The pull ring of the log tongs ties two links to the towing chain. Each link is a U of 13 mm round stock, 30 mm wide inside, and the inside of its crown lies 64.5 mm from its pin. On the largest log the two pins stand 160 mm apart, square to the pull, and the links should not carry much over 5.5 kN each.

The chain's slip hook has a 25 mm throat and needs 50 mm of clear opening beside the links. The chain pulls with 7 kN. All three must slide round freely, in mud and at -30 °C. The works needs 5,000 a year; it is a drop forge and has no butt welder.

The bore sets the angle of the links. At 82 mm the ring's centre is 41 + 64.5 = 105.5 mm from each pin, the links lie 49° off the pull, and each carries 5.3 kN. A 50 mm bore would raise that to 7.8 kN. Less 13 mm for a link's crown, 69 mm stays open for the hook, or about 57 mm with the links spread on the largest log.

The stock is 16 mm round, which enters the 25 mm throat and runs loose in the 30 mm links. Pulled across its diameter, the ring bends with 0.318 x 7 kN x 49 mm = 109 N·m, about 270 MPa, which suits C45 quenched and tempered to 28 HRC.

Without a butt welder, a ring closed from bar is out, so it is drop forged whole. The round section leaves the dies without added draft and gives the links no edge to catch on. It is tumbled and powder coated.

The model, in CadQuery:

```python
"""Ring."""

import cadquery as cq

RING_BORE, RING_STOCK = 82, 16
RING_R = (RING_BORE + RING_STOCK) / 2

result = (
    cq.Workplane("XZ")
    .center(RING_R, 0)
    .circle(RING_STOCK / 2)
    .revolve(360, (-RING_R, 0, 0), (-RING_R, 1, 0))
)
```
